- Carries a curved plastic hose rest beside a robot's arm.
- Datum: centre of four spacer posts, x forward and z up along the arm. The posts stand on a 66 × 96 mm rectangle, are 13 mm across flats and have M6 threads in their ends.
- The hose rest lies on the outer face. Two 4.8 mm tapping screws enter it from behind, at (−50, 103) and (−87, −127).
- Hose weight and pull: up to 100 N at either of those screws, square to the plate.
- Spatter and constant swinging.
- Quantity: 4,000 a year.

The posts and the hose rest bear on two parallel faces, so a flat plate does the job and needs no bends. It is laser cut from 5 mm S235.

The farther tapping screw is about 95 mm from the nearest post. With 100 N there, the moment is 9.5 N m. Where the lower limb leaves the posts it is at least 70 mm wide, so the stress there stays under 9,500 / (70 × 5² / 6) = 33 MPa, low enough for endless swinging.

The outline follows the fixings: a broad part over the four posts and two limbs that reach back to the rest's screws. Large radii of 150 and 195 mm join them along the back edge, so no sharp inner corner starts a crack. Holes are 6.6 mm for the posts and 5.5 mm for the tapping screws.

The model, in build123d:

```python
"""Saddle plate, drawn flat: x forward, y up along the arm (the brief's z). The centre of the four posts lies at (-42, 305); z = 0 is the face on the posts, and z = 5 the outer face."""

import math
from build123d import *

X = Vector(1, 0, 0)
Y = Vector(0, 1, 0)
CLEAR = {3: 3.4, 4: 4.5, 5: 5.5, 6: 6.6, 8: 9, 10: 11, 16: 18}


def plane_at(at, way):
    """A sketch plane that looks along way."""
    way = Vector(way).normalized()
    across = Y if abs(way.X) > 0.5 else X
    return Plane(at, x_dir=across - way * across.dot(way), z_dir=way)


def polar(radius, angle):
    return radius * math.cos(math.radians(angle)), radius * math.sin(math.radians(angle))


def grid_of(at, way, wide, high):
    return [plane_at(at, way).from_local_coords((u * wide / 2, v * high / 2)) for u, v in ((1, 1), (-1, 1), (-1, -1), (1, -1))]


def corner_ways(corners):
    """For each corner (x, y, radius) of a counterclockwise outline: its point, radius, the ways in and out, and the turn."""
    points = [Vector(c[0], c[1]) for c in corners]
    for k, point in enumerate(points):
        into, out = (point - points[k - 1]).normalized(), (points[(k + 1) % len(points)] - point).normalized()
        yield point, corners[k][2], into, out, math.atan2(into.cross(out).Z, into.dot(out))


def outline(corners, plane=Plane.XY):
    """A sketch of straight lines and corner radii."""
    edges, ends = [], []
    for point, radius, into, out, turn in corner_ways(corners):
        reach = radius * math.tan(abs(turn) / 2)
        ends.append((point - into * reach, point + out * reach))
        if radius:
            edges.append(Edge.make_tangent_arc(ends[-1][0], into, ends[-1][1]))
    edges += [Edge.make_line(a[1], b[0]) for a, b in zip(ends, ends[1:] + ends[:1]) if (a[1] - b[0]).length > 1e-6]
    face = Face(Wire.combine(edges)[0])
    return plane * (face if face.normal_at().Z > 0 else -face)


def flat_plate(corners, thickness, holes=(), windows=()):
    """A piece cut from sheet; holes are (diameter, spots), windows are outlines."""
    with BuildPart() as plate:
        with BuildSketch():
            add(outline(corners))
            for d, spots in holes:
                with Locations(*[tuple(spot)[:2] for spot in spots]):
                    Circle(d / 2, mode=Mode.SUBTRACT)
            for window in windows:
                add(outline(window), mode=Mode.SUBTRACT)
        extrude(amount=thickness)
    return plate.part


ARM_PAD_Y = -172
GUARD_X = -42
GUARD_Z = 305
GUARD_SCREWS = grid_of((GUARD_X, ARM_PAD_Y, GUARD_Z), -Y, 66, 96)
SADDLE_AT = (-294, 322)
SADDLE_SCREWS = [polar(219, angle) for angle in (23, -41)]
SADDLE_PLATE_T = 5
SADDLE_PLATE = [(2, 240, 8), (2, 370, 8), (-95, 450, 8), (-112, 422, 6), (-72, 318, 195), (-111, 211, 150), (-163, 167, 6), (-150, 142, 6), (-76, 142, 10)]

holes = [(CLEAR[6], [(p.X, p.Z) for p in GUARD_SCREWS]), (CLEAR[5], [(SADDLE_AT[0] + x, SADDLE_AT[1] + z) for x, z in SADDLE_SCREWS])]

result = flat_plate(SADDLE_PLATE, SADDLE_PLATE_T, holes)
```
